- In a closed robot wrist joint, take the motor's heat from its case to the outer cap. Aim for 7 K/W or less from case to cap.
- Datum: a shelf in the housing at height 0, and the joint's axis.
- Motor case: Ø76, its side free from 0 to 14 mm.
- Above it stand a brake of Ø70, the encoder's carrier of Ø71 and a circuit board whose edge is 35 mm from the axis.
- Cap: flat inner face at 93 mm. It comes off for service, and its cast face varies, so a soft pad of 5 W/mK, pressed to 3.5 mm, lies between.
- Shelf: two M3 threads, 33 mm apart on a line that passes 42.5 mm from the axis.
- Housing wall: 53 mm from the axis at the sides, further out behind the block.
- 1,200 a year.

The heat has to climb past brake and board, so I make a post on a wider foot, milled from 6061-T6 flat bar.

The inner face lies 36.5 mm from the axis, 1.5 mm clear of brake and board and 1 mm clear of the encoder's carrier. At the foot it is hollowed to Ø76.04, so it beds on the motor case over a width of 21 mm, with thermal compound between.

The post is 20 × 12 mm and the whole block 89.5 mm high, which leaves the pad its 3.5 mm. The metal takes 0.0895 / (167 × 0.00024) = 2.2 K/W and the pad 0.0035 / (5 × 0.00024) = 2.9 K/W. With the compound's joint the sum should stay under 7.

The foot is 42 mm wide and 14 high. It carries the two screws beside the post, where a driver reaches them from the open cap.

The model, in CadQuery:

```python
"""Wrist heat block."""

import cadquery as cq

front = 82  # branch axis to the output end
rear = 95  # branch axis to the cap's face
SPLIT_GAP = 1  # running gap between two housings
# Cap
cap_wall = 4
# Output hub
hub_floor = 6  # above the split
# Hollow strain wave unit 20
gear_body = (74, 25.5)  # diameter, depth behind the flange
gear_output = (62, 19)  # diameter, height in front of the seat
gear_input = (34, 6)  # diameter, length behind the body
# Frameless motor
stator = (70, 52, 18)  # outside, bore, stack
winding = (5, 2)  # height of the end turns, bare rim round them
# Motor case and the rotor shaft's rear bearing
case_diameter = 76
bearing = (40, 50, 6)
# Heat block, bedded on the motor case in thermal compound
block_thickness = 12
block_hollow = 1.5  # depth of the seat for the motor case
block_width = 20
block_foot = (42, 14)
block_fillet = 3.5
block_span = 33  # between its screws
PAD_FITTED = 3.5
FIT = 0.04  # play of a pilot or a bonded seat, on the diameter
SPRING_ROOM, SPRING_LIP = 1.5, 2.5  # behind the rotor's bearing
clearance = 3.4  # for the block's M3 screws

# Heights along the joint's axis
split_z = -front - SPLIT_GAP
gear_z = split_z + hub_floor + gear_output[1]
input_z = gear_z + gear_body[1] + gear_input[1]
stack_z = input_z + 3
bearing_z = stack_z + stator[2] + winding[0] + 2.5
case_z = bearing_z + bearing[2] + SPRING_ROOM + SPRING_LIP
shelf_z = case_z - block_foot[1]

block_x = block_hollow - case_diameter / 2  # the heat block's inner face
block_height = rear - cap_wall - PAD_FITTED - shelf_z
block_holes = [(block_x - block_thickness / 2, side * block_span / 2) for side in (1, -1)]

# A post on a wider foot, seen from the joint's axis
foot = (
    cq.Workplane("YZ", origin=(block_x, 0, 0))
    .rect(*block_foot, centered=(True, False))
    .extrude(-block_thickness)
)
post = (
    cq.Workplane("YZ", origin=(block_x, 0, 0))
    .rect(block_width, block_height, centered=(True, False))
    .extrude(-block_thickness)
)
inner_corners = cq.selectors.BoxSelector(
    (block_x - block_thickness, -block_width / 2 - 0.5, block_foot[1] - 0.5),
    (block_x, block_width / 2 + 0.5, block_foot[1] + 0.5),
)
block = foot.union(post).edges("|X").edges(inner_corners).fillet(block_fillet)

motor_case = cq.Workplane("XY").circle(case_diameter / 2 + FIT / 2).extrude(block_foot[1] + 1)
screw_holes = cq.Workplane("XY").pushPoints(block_holes).circle(clearance / 2).extrude(block_foot[1])

result = block.cut(motor_case).cut(screw_holes)
```
